The rotor shaft of a servo motor carries 686 N across its output end at +25 mm, 196 N axially and 14.7 N m peak, at up to 4500 rpm. From the flange face, positive outwards, it needs a 19 h6 end from +5 to +45 mm with an M5 tip thread, a track for a 25 mm seal from −4 to +3, a 25 mm bearing from −23 to −8 held by a 1.2 mm circlip, and a 17 mm bearing from −158 to −146. Between them sit two 4 mm end rings and an 80 mm lamination core, from −37 to −125, with bores of about 25 mm and a key tab 3.9 mm wide; behind, an encoder hub has a 1 : 10 taper, 11 mm at −160 and closed by a floor at −173.8, an M4 draw screw and, in line with the core's key tab, a notch for a 2.5 mm pin at −164.5; 10,000 are made yearly.

Runout between bearings, core and encoder matters most, so the C45 shaft is turned and then has all its seats ground between centres in one holding. For that, 60° centre seats lie ahead of both end threads.

Bending is highest at the 19 mm shoulder: 686 × 20 N mm gives 20 MPa, and peak torque adds 11 MPa of shear. A 1 mm radius eases that corner.

A 31 mm collar from −23 to −37 locates the front bearing on one side and the core on the other. The seal track is 24.9 mm, so the bearing slides over it to its 25.01 mm journal. The core seat is 25.03 mm, with a keyway 4 mm wide and 1.4 mm deep that runs out at the rear, where the core comes on. Reliefs 0.25 mm deep give the grinding wheel room at the shoulders. The pin hole is 0.02 mm under size, as only its fit holds the pin.

The seal track is induction-hardened to at least 55 HRC from −4 to +3, about 1 mm deep, and then ground with the seats, which takes out any distortion. At 4500 rpm the lip runs on it at 5.9 m/s, which calls for 55 HRC, and untreated C45 has about 200 HB, under 20 HRC, so the lip would wear a groove and leak. The hardening ends short of the circlip's groove, which starts at −6.7, so that the groove's sharp corners stay tough.

The model, in build123d:

```python
"""Shaft."""

import math
from build123d import *

BREAK = 0.5  # lead-in chamfer
PITCH = {3: 0.5, 4: 0.7, 5: 0.8, 6: 1}
DRILL_POINT = 140
FRONT_BEARING = (25, 52, 15, 33.6, 7.9)  # 6205: bore, outside, width, inner ring, ball
REAR_BEARING = (17, 40, 12, 24.4, 6.7)  # 6203
FRONT_SEAT, REAR_SEAT = -8, -146  # front faces of the bearings
FRONT_BACK, REAR_BACK = FRONT_SEAT - FRONT_BEARING[2], REAR_SEAT - REAR_BEARING[2]
CLIP_GROOVE = 23.9
CLIP_SLOT = 1.3
SHEET, SHEETS = 0.5, 160
STACK = SHEET * SHEETS
STACK_FRONT = -41
STACK_REAR = STACK_FRONT - STACK
SHAFT_D, SHAFT_TIP, SHOULDER_D, SHOULDER_Z = 19, 45, 24.9, 5  # the seal's track, z = -4 to 3, is induction-hardened to 55 HRC before grinding
TIP_THREAD, TIP_THREAD_L = 5, 12.5
TIP_CENTRE, STUB_CENTRE = (6.3, 5.2, 2.5), (6.7, 4.3, 3.2)  # 60 degree seats with the thread set back, after DIN 332-D: mouth, relief, its depth
COLLAR_D, CORE_BORE, NECK_D, WAIST_D = 31, 25, 22, 15
STUB_D, STUB_START, STUB_END, STUB_TAPER, STUB_THREAD_L = 11, -160, -173, 0.1, 10  # a 1 : 10 taper centres the encoder's hub without play
PIN_D = 2.5
PIN_L = 5
PIN_FLOOR = 2.7
PIN_Z = -164.5
PIN_HOLE = PIN_D - 0.02  # reamed H7, under every m6 pin, for only its fit keeps the pin from flying out
BEARING_FIT = 0.01
CORE_FIT = 0.03
RELIEF_W, RELIEF_DEPTH = 2, 0.25
KEY_W, KEY_DEPTH = 4, 1.4
RING_T = 4
COLLAR_BACK = STACK_FRONT + RING_T


def outline(points):
    """A face through (x, y) points; a third number rounds that corner."""
    with BuildSketch() as face:
        with BuildLine():
            Polyline(*[p[:2] for p in points], close=True)
        make_face()
        for x, y, radius in (p for p in points if len(p) == 3):
            fillet(face.vertices().sort_by_distance((x, y, 0))[0], radius)
    return face.sketch


def half_section(profile):
    return Plane.XZ * outline([(d / 2, *rest) for d, *rest in profile])


def filled(profile):
    """A profile closed along the axis."""
    return [(0, profile[0][1]), *profile, (0, profile[-1][1])]


def round_body(profile):
    with BuildPart() as body:
        revolve(half_section(filled(profile)), Axis.Z)
    return body.part


def drill_depth(size, thread):
    return thread + 2 * PITCH[size]


def point_of(d):
    return d / 2 / math.tan(math.radians(DRILL_POINT / 2))


def tapped_hole(size, thread, mouth=0.4):
    """A blind tapped hole with a countersunk mouth, from z = 0 down."""
    core, depth = size - PITCH[size], drill_depth(size, thread)
    return round_body([(size + mouth, 0), (size, -mouth / 2), (size, -thread), (core, -thread), (core, -depth), (0.02, -depth - point_of(core))])


def centre_hole(size, thread, mouth, relief, depth):
    """A tapped hole behind a 60 degree seat for the grinder's centre."""
    seat = (mouth - relief) / 2 / math.tan(math.radians(30))
    with BuildPart() as hole:
        add(tapped_hole(size, thread))
        add(round_body([(mouth, 0), (relief, -seat), (relief, -depth), (size / 2, -depth - point_of(relief - size / 2))]))
    return hole.part


def stub_at(z):
    return STUB_D - STUB_TAPER * (STUB_START - z)


FRONT_JOURNAL, CORE_SEAT, REAR_JOURNAL = FRONT_BEARING[0] + BEARING_FIT, CORE_BORE + CORE_FIT, REAR_BEARING[0] + BEARING_FIT
CORE_END = STACK_REAR - RING_T - BREAK
SHAFT_FRONT = [(SHAFT_D - 2, SHAFT_TIP), (SHAFT_D, SHAFT_TIP - 1), (SHAFT_D, SHOULDER_Z, 1), (SHOULDER_D - 2 * BREAK, SHOULDER_Z), (SHOULDER_D, SHOULDER_Z - BREAK),
               (SHOULDER_D, FRONT_SEAT), (FRONT_JOURNAL, FRONT_SEAT - BREAK), (FRONT_JOURNAL, FRONT_BACK), (COLLAR_D - 2 * BREAK, FRONT_BACK), (COLLAR_D, FRONT_BACK - BREAK)]
SHAFT_REAR = [(stub_at(STUB_END) - 2 * BREAK, STUB_END), (stub_at(STUB_END + BREAK), STUB_END + BREAK), (STUB_D, STUB_START), (WAIST_D, STUB_START),
              (REAR_JOURNAL, REAR_BACK), (REAR_JOURNAL, REAR_SEAT), (NECK_D - 2 * BREAK, REAR_SEAT), (NECK_D, REAR_SEAT + BREAK),
              (NECK_D, CORE_END - 3), (CORE_SEAT, CORE_END), (CORE_SEAT, COLLAR_BACK), (COLLAR_D - 2 * BREAK, COLLAR_BACK), (COLLAR_D, COLLAR_BACK + BREAK)]
SHAFT_GROOVES = [(CLIP_GROOVE, FRONT_SEAT, FRONT_SEAT + CLIP_SLOT), (FRONT_BEARING[0] - 2 * RELIEF_DEPTH, FRONT_BACK, FRONT_BACK + RELIEF_W),
                 (CORE_BORE - 2 * RELIEF_DEPTH, COLLAR_BACK - RELIEF_W, COLLAR_BACK), (REAR_BEARING[0] - 2 * RELIEF_DEPTH, REAR_SEAT - RELIEF_W, REAR_SEAT),
                 (stub_at(STUB_START - RELIEF_W) - 2 * RELIEF_DEPTH, STUB_START - RELIEF_W, STUB_START)]
KEYWAY_END = STACK_FRONT + 1.5  # centre of its round end
KEYWAY_FLOOR = CORE_BORE / 2 - KEY_DEPTH

with BuildPart() as shaft:
    add(round_body(SHAFT_FRONT + SHAFT_REAR[::-1]))
    for d, start, end in SHAFT_GROOVES:
        revolve(half_section([(d, start), (d, end), (COLLAR_D, end), (COLLAR_D, start)]), Axis.Z, mode=Mode.SUBTRACT)
    with BuildSketch(Plane.YZ.offset(KEYWAY_FLOOR)):  # it runs out at the rear
        SlotCenterPoint((0, CORE_END), (0, KEYWAY_END), KEY_W)
    extrude(amount=KEY_DEPTH + 0.2, mode=Mode.SUBTRACT)
    with Locations((0, 0, SHAFT_TIP)):
        add(centre_hole(TIP_THREAD, TIP_THREAD_L, *TIP_CENTRE), mode=Mode.SUBTRACT)
    with Locations(Location((0, 0, STUB_END), (180, 0, 0))):
        add(centre_hole(4, STUB_THREAD_L, *STUB_CENTRE), mode=Mode.SUBTRACT)
    with BuildSketch(Plane.YZ.offset(PIN_FLOOR)):
        with Locations((0, PIN_Z)):
            Circle(PIN_HOLE / 2)
    extrude(amount=PIN_L, mode=Mode.SUBTRACT)

result = shaft.part
```
